- In a worn gait trainer, this part guides the two sliding bars that carry the legs and set the hip width.
- Datum: the back unit's middle (x), the hip axis (y, up), and the rear face of a 5 mm mounting plate (z, backward). The plate ends at x = ±125.
- Bars: 12 × 49 mm in section, at z = 0 to 12 and y = 86 to 135, one from each side. Their tips stand 2 to 72 mm from the middle.
- Clamp jaws: 24 mm wide, y = 123 to 162, z = 12 to 26, at x = ±114. Each is drawn in by an M8 stud at y = 147.
- M6 end-stop screws at x = ±100, y = 98 reach 8 mm into the bars.
- A 5 mm harness leaves each bar's rear face at y = 112, 15 mm from the bar's tip, and travels with it.
- Load from each bar: about 120 N m of twist about x and 90 N m sideways, reversing at every step.
- Room: x = ±130, y = 72 to 171.
- 50 a year.

The bars must slide by hand yet pass their moments on without rattle, so one piece guides both. It is milled from 7075-T6 plate, 20 mm thick, and hard anodised against wear.

A channel 49.16 mm high and 12.15 mm deep runs from end to end and is closed by the mounting plate, all but the last 4 mm at each end. At the widest setting a bar still has 129 − 72 = 57 mm in it, and 125 − 72 = 53 mm on the plate. There 120 N m of twist presses with 6 × 120,000 / (53 × 49²) = 5.7 MPa on a full face, and more beside the windows.

A 7.85 mm web remains behind the channel. It has windows for the jaws, and slots from x = 8 to 96 in which the harnesses travel. The M6 stops are threaded in this web.

The upper rail rises to y = 166 at the ends, to enclose the jaws, and drops to 150 between them. Twelve M5 threads in the rails, at least 12 mm deep, take screws through the plate.

The part in build123d (millimetres):

```python
"""Pelvic beam. Here z is 13 mm more than in the brief: the mounting plate's rear face lies at z = 13."""

import math
from build123d import *

PITCH = {2.5: 0.45, 3: 0.5, 4: 0.7, 5: 0.8, 6: 1, 8: 1.25}
TAP_DRILL = {2.5: 2.05, 3: 2.5, 4: 3.3, 5: 4.2, 6: 5, 8: 6.8}
CORNER = 3.5  # inside corners that a 6 mm cutter leaves
ARM_Y = (86, 135)
HARNESS_Y = {"slider": 112, "arm": 118.7}
BAR_STOP = (100, 98)
BEAM_HALF, BEAM_Y, BEAM_Z, JAW_W, JAW_Y, JAW_Z = 129, (72, 166), (13, 33), 24, (123, 162), (25, 39)
BEAM_SCREWS = [(x, y) for x in (-94, -40, 40, 94) for y in (79, 143)] + [(x, y) for x in (-117, 117) for y in (79, 158)]
BOX_KNOBS = [(-114, 147), (114, 147)]


def both_sides(points):
    """A symmetric outline from its right half."""
    return [*points, *[(-p[0], *p[1:]) for p in reversed(points) if p[0]]]


def outline(points):
    """A polygon; a third number rounds that corner."""
    with BuildSketch() as sketch:
        Polygon(*[p[:2] for p in points], align=None)
        for x, y, radius in [p for p in points if len(p) > 2 and p[2]]:
            fillet(sketch.vertices().sort_by_distance((x, y, 0))[0], radius)
    return sketch.sketch


def rect(x0, x1, y0, y1, radius=0.0):
    with BuildSketch() as sketch:
        with Locations(((x0 + x1) / 2, (y0 + y1) / 2)):
            Rectangle(abs(x1 - x0), abs(y1 - y0))
        if radius:
            fillet(sketch.vertices(), radius)
    return sketch.sketch


def discs(d, points=((0, 0),), bore=0.0):
    with BuildSketch() as sketch:
        with Locations(*points):
            Circle(d / 2)
            if bore:
                Circle(bore / 2, mode=Mode.SUBTRACT)
    return sketch.sketch


def level(plane, at):
    return plane.offset(at * sum(plane.z_dir))


def pad(sketch, start, end, plane=Plane.XY, mode=Mode.ADD):
    extrude(level(plane, min(start, end)) * sketch, abs(end - start), dir=plane.z_dir * sum(plane.z_dir), mode=mode)


def pocket(sketch, start, end, plane=Plane.XY):
    pad(sketch, start, end, plane, Mode.SUBTRACT)


def holes(d, points, start, end, plane=Plane.XY):
    pocket(discs(d, points), start, end, plane)


def tapped(d, points, start, end, plane=Plane.XY):
    """Blind threads, drilled two pitches deeper."""
    holes(d, points, start, end, plane)
    holes(TAP_DRILL[d], points, end, end + math.copysign(2 * PITCH[d], end - start), plane)


with BuildPart() as beam:
    pad(outline(both_sides([(BEAM_HALF, BEAM_Y[0], 3), (BEAM_HALF, BEAM_Y[1], 3), (97, BEAM_Y[1], 3), (84, 150, 8)])), *BEAM_Z)
    pocket(rect(-BEAM_HALF, BEAM_HALF, ARM_Y[0] - 0.08, ARM_Y[1] + 0.08), BEAM_Z[0], JAW_Z[0] + 0.15)
    for x, _ in BOX_KNOBS:
        way = math.copysign(1, x)
        pocket(rect(x - JAW_W / 2 - 0.15, x + JAW_W / 2 + 0.15, JAW_Y[0] - 0.15, JAW_Y[1] + 0.15, CORNER), JAW_Z[0], BEAM_Z[1])
        pocket(rect(way * 8, way * 96, HARNESS_Y["slider"] - 7.5, HARNESS_Y["slider"] + 10.5, 6), JAW_Z[0], BEAM_Z[1])
        holes(6, [(way * BAR_STOP[0], BAR_STOP[1])], JAW_Z[0], BEAM_Z[1])
    holes(8, BOX_KNOBS, *BEAM_Z)
    tapped(5, BEAM_SCREWS, BEAM_Z[0], BEAM_Z[0] + 12.5)

result = beam.part
```
